- Corner column in the side wall of a car wash shelter, where the wall meets an end pillar. Datum: the column's axis at the slab; x points out of the building, y toward the near end.
- Wall rails, 50 wide and 100 high, butt against its -y face, flush with the wall's outer plane at x = 50. They start at heights 0 and 2,450.
- An eaves beam, 100 wide and tilted outward by 3.5°, rests on top. The middle of its seat is at x = -8, 3,240 high.
- Cladding comes on the outer face with M6 screws: at y = 25, heights 300, 1,400, 2,560 and 3,180; at y = -25, heights 2,560 and 3,180.
- Below that, a glass pane is taped to the outer face, from y = -50 to -30 and up to height 2,470.
- A pillar's back sheet is held by M6 screws on the -y face at x = -30, heights 300, 1,700 and 3,000.
- Load: about 0.5 kN of roof, a fitter of 100 kg, and the wind on 1.1 m of wall.
- Outdoors, with wash spray inside; water will get in.
- 240 a year.

The load from above is only about 1.5 kN. The wind asks more: taken at 1 kN/m², it bends the column, which is held at the slab and the eaves, with 1.1 × 3.24² / 8 = 1.44 kN m. A 100 × 100 × 3 tube has a section modulus of 35.4 cm³ and takes that at 41 MPa, which even soft steel bears easily, so the faces decide the section. This tube gives the eaves beam a seat 86 mm wide, and flat faces for two lines of cladding screws 50 mm apart.

Galvanised tube is protected inside, where paint can't reach. It is sawn to length, drilled, welded to the rails on site, primed with zinc at the seams, which the welding burns bare, and painted.

The top is sawn at 3.5°, so the tilted beam lies flat on the cut and needs no wedge. The beam sits 8 mm inward, which keeps its upper edge behind the cladding. It therefore bears on, and is welded to, the inner wall and the two side walls only; along the outer wall a slot about 5 mm wide stays open behind the cladding, and what gets in there runs down to the drain. The cut passes through 3,240 mm at x = -8.

Nobody can hold a nut inside a closed tube, and a 3 mm wall is thin for an M6 thread. All nine screw places are therefore 9 mm holes for rivet nuts: six in the outer face, three in the face toward the wall.

An 11 mm hole in the inner face, 13 mm above the slab, drains what gets in.

The part in build123d (millimetres):

```python
"""Last column."""

import math
from build123d import *

X, Y, Z = Vector(1, 0, 0), Vector(0, 1, 0), Vector(0, 0, 1)
RIVET_NUT = 9
OPENING, WALL = 1480, 2050  # from the middle to a pillar, and to the columns' outer faces
PILLAR_SCREWS = (300, 1400, 2560, 3180)
BACK_SCREWS = (300, 1700, 3000)
BACK_SCREW_X = (25, 490)  # from the opening's edge
COLUMN = 100
COLUMN_WALL = 3
COLUMN_H = 3240
WEEP, WEEP_Z = 11, 13  # drains in the columns and sills
COLUMN_SCREW_Y = 25
EAVES_X = 1992
ROOF_SLOPE = 3.5
SIN, COS = math.sin(math.radians(ROOF_SLOPE)), math.cos(math.radians(ROOF_SLOPE))


def facing(point, way, x=None):
    """The place at a point whose z runs along way."""
    return Plane(origin=Vector(point), z_dir=way, x_dir=x).location


def holes(d, way, length, points):
    """Holes along way, each with its middle at a point."""
    with Locations(*[facing(p, way) for p in points]):
        Cylinder(d / 2, length, mode=Mode.SUBTRACT)


def box_tube(w, h, wall, way, start, end):
    """Hollow section, EN 10219, along x, y or z; w is the level side (along x if it stands upright)."""
    with BuildSketch(Plane(way * start, x_dir=Y if way == X else X, z_dir=way), mode=Mode.PRIVATE) as section:
        RectangleRounded(w, h, 2 * wall)
        RectangleRounded(w - 2 * wall, h - 2 * wall, wall, mode=Mode.SUBTRACT)
    extrude(section.sketch, end - start, dir=way)


def mitre(point, way):
    """Saws off all that lies beyond a point, seen along way."""
    split(bisect_by=Plane(origin=point, z_dir=way), keep=Keep.BOTTOM)


def column_screws(end):
    """The rivet nuts of a column, by face; end: -1 or 1 for the first or last of a wall."""
    sides = [(COLUMN / 2, s * COLUMN_SCREW_Y, z) for s in (-1, 1) for z in PILLAR_SCREWS[0 if s == end else 2:]]
    backs = [(OPENING + BACK_SCREW_X[1] - WALL + COLUMN / 2, -end * COLUMN / 2, z) for z in BACK_SCREWS]
    return [(X, sides)] + [(-Y * end, backs)] * abs(end)


end = 1

with BuildPart() as piece:
    box_tube(COLUMN, COLUMN, COLUMN_WALL, Z, 0, COLUMN_H + 20)
    mitre((EAVES_X - WALL + COLUMN / 2, 0, COLUMN_H), (SIN, 0, COS))
    for way, points in column_screws(end):
        holes(RIVET_NUT, way, 20, points)
    holes(WEEP, X, 20, [(-COLUMN / 2, 0, WEEP_Z)])

result = piece.part
```
